Buffer can run off the lid of our UV light box, down past the fan outlet and the cable entry in the box's rear wall. Those two openings need a cover that keeps drips out and stops the tubes' light from shining straight out, without choking the fan.

Take the fan's centre as datum, seen from the front, in mm:
- fan outlet: 36 diameter at (0, 0);
- cable: 7.1 thick, in a 17 hole at (43, -19), leaving to the right;
- lid skirt: hangs 1.5 clear of the rear wall, lower edge at height 29.5;
- box floor: height -35;
- a fixed wall stands 30 behind the box when the drawer is shut.

The box is 1.2 steel and slides 205 forward with everything on it. No load apart from its own weight. 250 a year.

Drips must land on the outside of the joint, so the hood's foot tucks up behind the lid's skirt. The skirt leaves 1.5 mm, and 1.2 mm steel DC01 fits. The foot reaches 8.5 mm above the skirt's edge, and whatever drips off lands on the hood's roof.

From there the sheet runs 14 mm out and then drops to 28 mm below the fan's centre. That hides the whole outlet and the cable hole from behind.

The opening at the bottom is 104 x 14 = 1,456 mm², against 1,018 mm² for the fan's outlet, and the cable leaves by the open right-hand end. The hood stands 15.2 mm off the box, half of the 30 mm available.

At 104 mm long it overlaps the openings by at least 16 mm at each end. The ends stay open, so some light can leave sideways. Two bends, laser cut, welded to the box and coated with it.

CAD program (OpenSCAD, mm):

```openscad
// Fan hood. Tucked under the lid's skirt: keeps drips out of the fan and the cable entry, and the tubes' light in.
// Origin on the outside of the box's rear wall, 18 right of the fan's centre and 14 above it, seen from the front; Y points back, Z up.

$fn = 96;

sheet = 1.2;

length = 104;
deep = 14;
drop = 42;
top = 24;
shelf = 10;

// Points of an arc about a centre, from one angle to another.
function arc(centre, radius, from, to) =
    let (steps = ceil($fn * abs(to - from) / 360))
    [for (i = [0:steps])
        let (angle = from + (to - from) * i / steps)
        centre + radius * [cos(angle), sin(angle)]];

// The section of bent sheet; inside radius as thick as the sheet.
module folded(t) {
    upper = [2 * t, shelf + 2 * t];
    lower = [deep - t, shelf - t];
    polygon(concat(
        [[0, top]],
        arc(upper, 2 * t, 180, 270),
        arc(lower, t, 90, 0),
        [[deep, -drop], [deep + t, -drop]],
        arc(lower, 2 * t, 0, 90),
        arc(upper, t, 270, 180),
        [[t, top]]
    ));
}

module baffle() {
    rotate([90, 0, 90])
        linear_extrude(height = length, center = true)
            folded(sheet);
}

baffle();
```
